- A tractor's belly pan has upright flanks, 3 mm thick, screwed outside the side plates. Where the axle passes, each side plate has a notch 350 mm wide, open below, so the flank there has nothing behind it. This part backs it.
- Datum: y from the notch's middle, z from the ground.
- The flank ends at z 236 and has 7.5 mm holes at (±66, 216), (±164, 216) and (±133, 183) for M6 screws from outside.
- The side plate beside the notch is 4 mm thick.
- The axle beam slides fore and aft overhead, its underside at z 243. Sliding parts inboard come within 11 mm of the flank's inner face.
- Stones and stubble knock the flank; no steady load.
- Two a machine, 50 a year.

Here 3 mm of sheet spans 350 mm alone, so the cheapest stiffener is a second layer. A flat 3 mm strip of S235, laser-cut and screwed to the flank, at least doubles the bending stiffness of the height it covers.

The strip is 348 mm long, which leaves 1 mm at each end of the notch. Being thinner than the 4 mm side plate, it lies within that plate's thickness. It is 62 mm high, from z 172 to 234, and so covers both rows of screws while staying 9 mm under the beam.

The six holes are 8.7 mm, for M6 clinch nuts on the inner face. The screws can then be driven from outside with the belly closed. The nuts end 7 mm inboard of the flank and a 12 mm screw 2 mm further, which leaves 2 mm to the sliding parts.

The model, in CadQuery:

```python
"""Sill."""

import cadquery as cq

SIDES = (1, -1)
CLINCH_HOLE = {4: 5.4, 6: 8.7}
NOTCH_HALF = 175
SKID_T, SKID_TOP = 3, 236
SILL_SPOTS = [(s * y, z) for s in SIDES for y, z in ((66, 216), (164, 216), (133, 183))]

# backs the skid's flank across the axle's notch
result = (
    cq.Workplane("YZ")
    .center(0, SKID_TOP - 33)
    .rect(2 * NOTCH_HALF - 2, 62)
    .extrude(SKID_T)
    .edges("|X")
    .fillet(3)
    .cut(
        cq.Workplane("YZ")
        .pushPoints(SILL_SPOTS)
        .circle(CLINCH_HOLE[6] / 2)
        .extrude(SKID_T)
    )
)
```
